- Holds the inner bearing of a tilting fan's axle, the servo that turns it and the end stop.
- Datum: the axle's centre and the inboard face of its bearing, a 6006 (30 × 55 × 13 mm).
- The servo's axis is 81 mm away, with its mounting face in the datum plane. It has a 32 × 3 mm pilot, a 55 mm body and four M4 threads on a 44 mm circle.
- Inboard, a 12 mm thick gear sector turns, its near face 9.2 mm from the datum plane. Its window meets a 10 mm pin that stands 42 mm from the axle, toward the servo.
- On the far side an encoder head needs two M3 threads, 14 mm apart and 38 mm from the axle.
- The block sits between two bulkheads 76 mm apart.
- Loads: up to 2,500 N on the bearing, from thrust and gears together, 1,500 N between the gears, 2,300 N on the stop.
- Four a year.

Gear mesh depends on the 81 mm between axle and servo, so both seats belong in one piece, bored in one set-up. I mill it from 6061 plate, 18 mm thick and 76 mm wide to fill the space between the bulkheads.

The bearing seat is 13 mm deep against a 5 mm lip, and a screwed plate will close it. The servo sits in a 57 mm pocket of the same depth, which puts its face in the bearing's plane. The 5 mm floors end 4.2 mm short of the sector.

The stop pin is pressed 14 mm deep into a seat 0.02 mm under its size. At 2,300 N the pressure there peaks near 140 MPa, half of what 6061 bears.

Each side face has two M5 threads and two 5 mm dowel holes, so dowels set the position and the bolts only clamp. The outline narrows to a 32 mm radius round the servo.

CAD program (FreeCAD, mm):

```python
"""Drive block. It holds the axle's inner bearing, the servo and the stop; the two centres are bored in one set-up.

The origin is the axle's centre on the block's outboard face, so the brief's datum plane lies at Z = -13. Z points outboard, and Y toward the servo.
"""

import math
import FreeCAD as App
import Part
from FreeCAD import Vector

MAIN_BEARING = (30, 55, 13)  # 6006
MODULE = 1.5
SECTOR_TEETH = 90
PINION_TEETH = 18
CENTRES = MODULE * (SECTOR_TEETH + PINION_TEETH) / 2
STOP_PIN, STOP_R, STOP_SEAT, DOWEL, DOWEL_Z, DOWEL_SEAT = (10, 30), 42, 14, (5, 12), 17, 7  # ISO 2338
STOP_PRESS = 0.02  # the stop pin's seat is so much smaller than the pin
READER_SCREWS = (7, 38)
SERVO_PILOT = (32, 3)
SERVO_PCD = 44
BOX_W = 76
DRIVE_SIDE, DRIVE_END_R, DRIVE_TAB, DRIVE_BOLT_Z, SERVO_POCKET = 51, 32, (14, 46), 44, (57, 13)
BLOCK_H = 66
BLOCK_T = 18
BLOCK_LIP = 49
BLOCK_BOLT_Z = 26
RETAINER_SCREWS = (33, 10)
CLEAR = {3: 3.4, 4: 4.5, 5: 5.5, 6: 6.6, 8: 9}
PITCH = {3: 0.5, 4: 0.7, 5: 0.8, 6: 1, 8: 1.25}
LEAD_IN = 0.5


def sin(angle):
    return math.sin(math.radians(angle))


def cos(angle):
    return math.cos(math.radians(angle))


def tan(angle):
    return math.tan(math.radians(angle))


def four(x, y):
    return [(x, y), (-x, y), (-x, -y), (x, -y)]


def polar(radius, angle):
    return (radius * cos(angle), radius * sin(angle))


def tangent(radius, point):
    """Where a line from a point touches a circle round the origin, anticlockwise from the point."""
    return polar(radius, math.degrees(math.atan2(point[1], point[0]) + math.acos(radius / math.hypot(*point))))


def circle_of(diameter, count=4, start=45):
    return [polar(diameter / 2, start + 360 * k / count) for k in range(count)]


def drills(diameter, depth, places, point=False):
    """Drills that go in from each place, a point and its outward direction; a blind one ends in its point."""
    tools = []
    for at, outward in places:
        inward = outward * -1
        tools.append(Part.makeCylinder(diameter / 2, depth, at, inward))
        if point:
            tip = diameter / 2 / tan(59)
            tools.append(Part.makeCone(diameter / 2, 0, tip, at + inward * depth, inward))
    return tools


def tapped(size, depth, places):
    """Blind tapped holes: the thread, and the tap drill three pitches deeper."""
    return drills(size, depth, places) + drills(size - PITCH[size], depth + 3 * PITCH[size], places, point=True)


def counterbore(diameter, bore, depth, y=0):
    """A hole through the block with a wider bore from the outboard face."""
    top = [(Vector(0, y, 0), Vector(0, 0, 1))]
    return drills(diameter, BLOCK_T, top) + drills(bore, depth, top)


def lead_in(diameter, y, z):
    """The chamfer of a bore's outboard rim."""
    return Part.makeCone(diameter / 2, diameter / 2 + LEAD_IN, LEAD_IN, Vector(0, y, z - LEAD_IN))


def block_sides(*heights):
    """Places on the two faces that lie on the bulkheads."""
    return [(Vector(way * BOX_W / 2, up, -BLOCK_T / 2), Vector(way, 0, 0)) for up in heights for way in (1, -1)]


def block_taps(bolt=BLOCK_BOLT_Z):
    """A block's blind tapped holes: thread, depth, places."""
    return [(5, 11.5, block_sides(-BLOCK_BOLT_Z, bolt)), (3, 9, [(Vector(x, y, 0), Vector(0, 0, 1)) for x, y in four(*RETAINER_SCREWS)])]


def drive_taps():
    return [*block_taps(DRIVE_BOLT_Z), (3, 8, [(Vector(way * READER_SCREWS[0], -READER_SCREWS[1], -BLOCK_T), Vector(0, 0, -1)) for way in (1, -1)])]


BLOCK_DOWELS = block_sides(DOWEL_Z, -DOWEL_Z)
STOP_AT = (Vector(0, STOP_R, -BLOCK_T), Vector(0, 0, -1))
SERVO_SCREWS = circle_of(SERVO_PCD)


def bearing_housing(outline, taps):
    holes = [tool for size, depth, places in taps for tool in tapped(size, depth, places)] + drills(DOWEL[0], DOWEL_SEAT, BLOCK_DOWELS, point=True)
    block = outline.extrude(Vector(0, 0, -BLOCK_T))
    block = block.cut(counterbore(BLOCK_LIP, MAIN_BEARING[1], MAIN_BEARING[2]) + [lead_in(MAIN_BEARING[1], 0, 0)])
    return block.cut(holes)


def drive_outline():
    x, y = tangent(DRIVE_END_R, (BOX_W / 2, DRIVE_SIDE - CENTRES))
    half = [(DRIVE_TAB[0], -DRIVE_TAB[1]), (BOX_W / 2, -BLOCK_H / 2), (BOX_W / 2, DRIVE_SIDE), (x, CENTRES + y)]
    points = [Vector(px, py, 0) for px, py in [(-px, py) for px, py in reversed(half)] + half]
    sides = Part.makePolygon(points)
    end = Part.Arc(points[-1], Vector(0, CENTRES + DRIVE_END_R, 0), points[0]).toShape()
    return Part.Face(Part.Wire(sides.Edges + [end]))


housing, stop = bearing_housing(drive_outline(), drive_taps()), drills(STOP_PIN[0] - STOP_PRESS, STOP_SEAT, [STOP_AT])
servo = counterbore(SERVO_PILOT[0], SERVO_POCKET[0], SERVO_POCKET[1], CENTRES)
servo.append(lead_in(SERVO_PILOT[0], CENTRES, -SERVO_POCKET[1]))
screws = drills(CLEAR[4], BLOCK_T, [(Vector(x, CENTRES + y, 0), Vector(0, 0, 1)) for x, y in SERVO_SCREWS])
block = housing.cut(servo).cut(screws + stop)

result = block.removeSplitter()
Part.show(result)
```
